This piece carries a bottle gripper's left pad through a half turn and makes the right jaw turn with it. Datum: the neck's centre; x right, y towards the carousel, z towards the bottle's body.

- It turns about x in two 12 mm bushes, whose outer faces lie at x = −28 and −37.1. A 0.6 mm wave washer and a cap with a 7.9 mm pilot follow.
- The pad sits on z = −3.5, with its back at x = −19.5 and M3 threads at (−16.4, ±11.5).
- The right jaw offers a slot from z = −15.75 to −10.75. A 4 mm plastic button at (5, 27.5) makes the contact.
- The bottle's rim lies at z = −8.5.
- The arm leaves a 25 mm radius free. Its 3 mm pin at y = 14, z = 0 reaches to x = −26 and should end the turn.

Loads: 40 N outward, 0.7 N m about x. Wet; must drain both ways up. 300 yearly.

Pad seat, journal and link to the other jaw must stay true to one another, so I make them in one piece of 316, milled from solid with the journal turned.

The journal is 11.89 mm in diameter and 9.7 mm long: the bushes' 9.1 mm plus the wave washer. Its end is recessed for the cap's pilot and tapped M4.

A tongue 2.5 mm thick reaches behind the neck into the right jaw's slot. It has 1.25 mm of room on each side, because the jaws are not parallel when open. Its top lies 3.5 mm beyond the bottle's rim.

The block's corners sweep a 24 mm radius, inside the arm's 25. A half-round track of 14 mm radius in the outer face meets the arm's pin at both ends of the turn, with 0.7/0.014 = 50 N.

The lower outer corner is cut away to save mass. It is open below, outward and to the rear, so no water stays in it.

CAD program (CadQuery, mm):

```python
"""Left jaw holder."""

import cadquery as cq

BUSH_RUN = 0.11  # in a pressed bush, whose bore closes by 0.045 as it goes in and by up to 0.03 more at 85 C
LEAD_IN = 0.4
PITCH = {3: 0.5, 4: 0.7, 5: 0.8, 6: 1.0}
CLEAR_M3 = 3.4
HUB_L = 7.5
BEAD_D = 28
FINISH_H = 17
HEADROOM = 3.5  # from the rim to the tongue, whose edge stays outside the mouth
FINISH_ROOM = BEAD_D + 0.4  # only the lips grip: bead and thread stand free in the pads and the holders
HOLD_IN, HOLD_STEP, HOLD_OUT = 13.2, 19.5, 28
JAW_HALF, JAW_TOP, JAW_SEAT, JAW_BOTTOM = 16.5, 11, -3.5, -17.5
HOLD_EDGE, HOLD_CORNER, HOLD_FILLET = 0.4, 1.5, 3
CUT_IN, CUT_WALL, CUT_FLOOR, CUT_HALF, CUT_STEP, CUT_R = 15.7, 2, -6.5, 8.3, 19.8, 2.7
PAD_SCREW = (16.4, 11.5)
RING_Z = 6
RING_T = 2.5
TONGUE_T = 2.5
TONGUE_TOP = RING_Z + RING_T - FINISH_H - HEADROOM
TONGUE_Z = TONGUE_TOP - TONGUE_T
TONGUE = [(-HOLD_IN, 5.3, 2.6), (-10, 5.3, 1), (5.5, 23.5, HOLD_FILLET), (9, 23.5, 2), (9, 31.5, 2), (-15.5, 31.5, 2), (-15.5, JAW_HALF, HOLD_FILLET)]
BUTTON_AT = (5, 27.5)
BUTTON_D = 4
JOURNAL_D = 12
HUB_FLANGE_T = 0.8
WAVE_FITTED = 0.6
JOURNAL_L = HUB_L + 2 * HUB_FLANGE_T + WAVE_FITTED
TRACK_R, TRACK_W, TRACK_DEPTH = 14, 3.4, 2.3  # the half-turn stop: a pin of the left arm in a track of its holder
CAP_PILOT_D = 8
CAP_RECESS = 1.8
CAP_THREAD, CAP_DRILL = 10, 11.5  # from the journal's end


def rounded(corners):
    """A polygon of corners (x, y, radius)."""
    points = [(x, y) for x, y, _ in corners]
    sketch = cq.Sketch().polygon(points + points[:1])
    for x, y, radius in corners:
        if radius:
            sketch = sketch.reset().vertices(cq.selectors.NearestToPointSelector((x, y, 0))).fillet(radius)
    return sketch.reset()


def holder_outline(plate=()):
    """The holder's block, with the corners of the plate that grows from it."""
    inner = plate or [(-HOLD_IN, JAW_HALF, 0)]
    return rounded([(-HOLD_OUT, JAW_HALF, 0), (-HOLD_OUT, -JAW_HALF, 0), (-HOLD_IN, -JAW_HALF, HOLD_CORNER), *inner])


def cutaway_outline():
    """It runs out through the holder's outer and rear faces."""
    a, b, c, front, rear = -CUT_IN, -CUT_STEP, -(HOLD_OUT + CUT_R), CUT_WALL - JAW_HALF, JAW_HALF + 2 * CUT_R
    return rounded([(a, CUT_HALF, CUT_R), (b, CUT_HALF, 1.2), (b, rear, CUT_R), (c, rear, CUT_R), (c, front, CUT_R), (b, front, CUT_R), (b, -CUT_HALF, 1.2), (a, -CUT_HALF, CUT_R)])


JOURNAL_END = HOLD_OUT + JOURNAL_L


def holder_block():
    base = cq.Workplane("XY", origin=(0, 0, JAW_BOTTOM)).placeSketch(holder_outline()).extrude(JAW_SEAT - JAW_BOTTOM)
    upper = (
        cq.Workplane("XY", origin=(-(HOLD_STEP + HOLD_OUT) / 2, 0, JAW_SEAT))
        .rect(HOLD_OUT - HOLD_STEP, 2 * JAW_HALF)
        .extrude(JAW_TOP - JAW_SEAT)
        .faces(">Z")
        .edges()
        .chamfer(HOLD_EDGE)
    )
    journal = (
        cq.Workplane("YZ", origin=(-HOLD_OUT, 0, 0))
        .circle((JOURNAL_D - BUSH_RUN) / 2)
        .extrude(-JOURNAL_L)
        .faces("<X")
        .edges()
        .chamfer(LEAD_IN)
    )
    return base.union(upper).union(journal)


def track():
    inner, outer = TRACK_R - TRACK_W / 2, TRACK_R + TRACK_W / 2
    return (
        cq.Workplane("YZ", origin=(-HOLD_OUT, 0, 0))
        .moveTo(outer, 0)
        .threePointArc((0, -outer), (-outer, 0))
        .threePointArc((-TRACK_R, TRACK_W / 2), (-inner, 0))
        .threePointArc((0, -inner), (inner, 0))
        .threePointArc((TRACK_R, TRACK_W / 2), (outer, 0))
        .close()
        .extrude(TRACK_DEPTH)
    )


tongue = cq.Workplane("XY", origin=(0, 0, TONGUE_Z)).placeSketch(holder_outline(TONGUE)).extrude(TONGUE_T)
cutaway = cq.Workplane("XY", origin=(0, 0, JAW_BOTTOM)).placeSketch(cutaway_outline()).extrude(CUT_FLOOR - JAW_BOTTOM)
screws = (
    cq.Workplane("XY", origin=(0, 0, JAW_BOTTOM))
    .pushPoints([(-PAD_SCREW[0], y) for y in (-PAD_SCREW[1], PAD_SCREW[1])])
    .circle(CLEAR_M3 / 2)
    .extrude(JAW_SEAT - JAW_BOTTOM)
)
finish = cq.Workplane("XY", origin=(0, 0, TONGUE_TOP)).circle(FINISH_ROOM / 2).extrude(JAW_TOP)

holder = holder_block().union(tongue).cut(cutaway).cut(screws).cut(finish)

for diameter, depth in [(CAP_PILOT_D, CAP_RECESS), (4, CAP_THREAD), (4 - PITCH[4], CAP_DRILL)]:
    holder = holder.cut(cq.Workplane("YZ", origin=(-JOURNAL_END, 0, 0)).circle(diameter / 2).extrude(depth))

holder = holder.cut(track())

button = cq.Workplane("XY", origin=(0, 0, TONGUE_Z - 1)).center(*BUTTON_AT).circle(BUTTON_D / 2).extrude(TONGUE_T + 2)
holder = holder.cut(button)

result = holder
```
